A robotic mower docks by driving its nose onto a station's tongue, whose spring contacts slide over two fixed contacts in the mower and pass 5 A at 29.4 V. Each fixed contact lies on two plastic posts, each with a 3.5 mm tapping screw, 38 mm apart across the mower, with a ring terminal for M4 midway between them. Taking that terminal as datum, the station's contact comes from the front, comes to rest between 5 and 10 mm ahead, and may arrive up to 3 mm low. The other fixed contact's terminal is 62 mm to the side, and the two must stay at least 5 mm apart. Rain, dew and grass juice reach them. Yearly need: 6,000.

The surface must stay bare and still conduct after seasons in the wet, and plating would wear through under the sliding contact. Stainless 304 needs none. Its higher resistance hardly matters within the plate: even if the current kept to a strip as wide as the 8 mm ring terminal, 10 mm of path through 8 × 0.8 mm would be about 1.1 milliohm, or 6 mV at 5 A. The spot where the contacts touch counts for more, as stainless carries an oxide film: each 10 milliohm there costs 50 mV and makes 0.25 W of heat. The sliding scrapes the film, but the force of the station's springs must be settled by measuring this drop on wet, used contacts.

The plate is 54 mm wide, which forgives a mower that docks off centre and leaves 8 mm to its neighbour. It runs flat to about 10 mm ahead of the terminal. There a 6 mm lip bends down by 35 degrees and drops 3.4 mm, so a contact that arrives low rides up instead of butting against the edge.

Three 4.2 mm holes in a row take the two fixing screws and the terminal's stud. The blank is cut by laser and bent once.

CAD program (OpenSCAD, mm):

```openscad
// Charging contact. Its origin lies at the terminal stud, between the screws; the lip leads the station's tongue on.

$fn = 96;

CONTACT_W = 54;
CONTACT_T = 0.8;
CONTACT_PITCH = 38;
CONTACT_BACK = 8;
CONTACT_FRONT = 10;
CONTACT_LIP = 6;
CONTACT_BEND = 35;
CONTACT_HOLE = 4.2;

function polar(r, degrees) = [r * cos(degrees), r * sin(degrees)];

function arc(centre, r, from, to, steps = 16) =
    [for (i = [0 : steps]) centre + polar(r, from + (to - from) * i / steps)];

// The strip's section, y across and z up: flat at the back, bent down into the lip.
module contact_profile() {
    t = CONTACT_T;
    radius = 1.5 * t;
    centre = [-CONTACT_FRONT + radius * tan(CONTACT_BEND / 2), t / 2 - radius];
    tip = [-CONTACT_FRONT, t / 2] - polar(CONTACT_LIP, CONTACT_BEND);
    across = polar(t / 2, 90 + CONTACT_BEND);

    polygon(concat(
        [[CONTACT_BACK, 0], [CONTACT_BACK, t]],
        arc(centre, radius + t / 2, 90, 90 + CONTACT_BEND),
        [tip + across, tip - across],
        arc(centre, radius - t / 2, 90 + CONTACT_BEND, 90)
    ));
}

difference() {
    rotate([90, 0, 90])
        linear_extrude(height = CONTACT_W, center = true)
            contact_profile();

    for (k = [-1 : 1])
        translate([k * CONTACT_PITCH / 2, 0, -1])
            cylinder(d = CONTACT_HOLE, h = 3);
}
```
